Two lengthwise members form the spine of a flat robot that carries cars. This is one of them; 120 are needed a year. Distances run from the robot's middle, heights from the floor.

- It ends against plates at 1,550 mm either way. Cross plates enclose it at 892 to 900 and 1,400 to 1,408.
- The drive units support the frame at 1,150 either way. Beyond them, at 1,680, each member's share of the load is 9.2 kN downward.
- Those load points may droop by 2 mm at most.
- Room across: from the battery, 128 from the centreline, to the swinging drive units at 221. Room in height: 45 to 262.
- Two battery straps are held on its top at 350 either way by M6 screws, reached only from above.
- Wet, salty surroundings.

The overhang of 530 mm makes a moment of 9.2 kN x 0.53 m = 4.9 kN m, nearly constant between the drive units. Strength is easy; droop decides the depth.

A welded-up section would add seams for nothing, so it is sawn from S355 hollow section, 200 x 80 x 6 and 3,100 long. Its section modulus of 148,000 mm3 gives 33 MPa, and the load points droop by about 1 mm. A tube only 120 deep has 3.6 times the droop, which misses the limit. The width of 80 leaves a gap to both the battery and the drive units.

The strap screws go into M6 threads tapped straight through the 6 mm top wall. That is six turns of thread, enough for a strap, and no nut has to be held inside a closed tube.

The part in build123d (millimetres):

```python
"""Main beam, lengthwise along y with z up. Its origin is the beam's own middle, 175 from the robot's centreline and 160 above the floor."""

from build123d import *

BEAM_W = 80
BEAM_H = 200
BEAM_WALL = 6
BULKHEAD_Y = 1550
STRAP_Y = 350
HIGH = (Align.CENTER, Align.CENTER, Align.MAX)
BOTH = (-1, 1)


def level(z):
    return Plane.XY.offset(z)


def holes(plane, points, d, depth):
    """Holes that go from the plane against its normal."""
    with Locations(plane), Locations(*points):
        Cylinder(d / 2, depth, align=HIGH, mode=Mode.SUBTRACT)


def box_section(w, h, wall):
    """EN 10219 hollow section."""
    with BuildSketch() as section:
        RectangleRounded(w, h, 2 * wall)
        RectangleRounded(w - 2 * wall, h - 2 * wall, wall, mode=Mode.SUBTRACT)
    return section.sketch


with BuildPart() as beam:
    extrude(Plane.XZ * box_section(BEAM_W, BEAM_H, BEAM_WALL), amount=BULKHEAD_Y, both=True)
    holes(level(BEAM_H / 2), [(0, s * STRAP_Y) for s in BOTH], 6, BEAM_WALL)

result = beam.part
```
